- Something to hold, and a knee-high barrier, at the outer edge of the landing under a craft's access hatch.
- The landing is a 4 mm steel floor whose outer edge is 2,701 mm long. Take that edge and its middle as datum.
- A toe plate occupies the strip from 10 to 14 mm inside the edge.
- Shorter rails guard the two side edges, so the corners must stay clear for 100 mm along the edge.
- People kneel or crouch here, under a low roof.
- Load: one person leaning, 300 N sideways anywhere on the top.
- Outdoors, damp; 3 a year.

For a kneeling person 400 mm to the tube's centreline is a useful height. One bent tube makes both legs and the top bar, with no joints to snag a hand.

I take S355 pipe, 26.9 × 2.6 mm, which a hand closes round easily. The legs are 2,461 mm apart, 120 mm in from each corner. A push of 300 N at mid-span bends the bar by at most 300 × 2.461 / 4 = 185 N m. With a modulus of 1,100 mm³ that is 168 MPa, about half of yield. The same push straight over one leg gives 120 N m at its foot, or 109 MPa.

Both bends have an 80 mm radius, three times the diameter, so a common bender makes them without flattening the tube. The ends are cut square and stand on the floor for welding.

The part in build123d (millimetres):

```python
"""Landing rail.

x runs along the landing's outer edge, y inward and z up. The origin is on top of the floor, 50 mm inside the middle of that edge.
"""

import math
from build123d import *

def tan(degrees):
    return math.tan(math.radians(degrees))


BEAMS = 8
HALF_SECTOR = 180 / BEAMS
LANDING_R = 3260
GUARD_H = 400
GUARD_END = 120
GUARD_TUBE = (80, 26.9, 2.6)
LANDING_EDGE = 2 * LANDING_R * tan(HALF_SECTOR)


def holes(points, diameter):
    """Round holes in the sketch that is open."""
    with Locations(*points):
        Circle(diameter / 2, mode=Mode.SUBTRACT)


def bent_tube(line, radius, diameter, wall):
    with BuildPart() as tube:
        with BuildLine() as path:
            FilletPolyline(*line, radius=radius)
        with BuildSketch(Plane(line[0], z_dir=Vector(line[1]) - Vector(line[0]))):
            Circle(diameter / 2)
            if wall:
                holes([(0, 0)], diameter - 2 * wall)
        sweep(path=path.wire())
    return tube.part


def bow_line(span, height):
    """Two legs and a bar along x."""
    return [(-span / 2, 0, 0), (-span / 2, 0, height), (span / 2, 0, height), (span / 2, 0, 0)]


def guard_line(edge):
    return bow_line(round(edge) - 2 * GUARD_END, GUARD_H)


result = bent_tube(guard_line(LANDING_EDGE), *GUARD_TUBE)
```
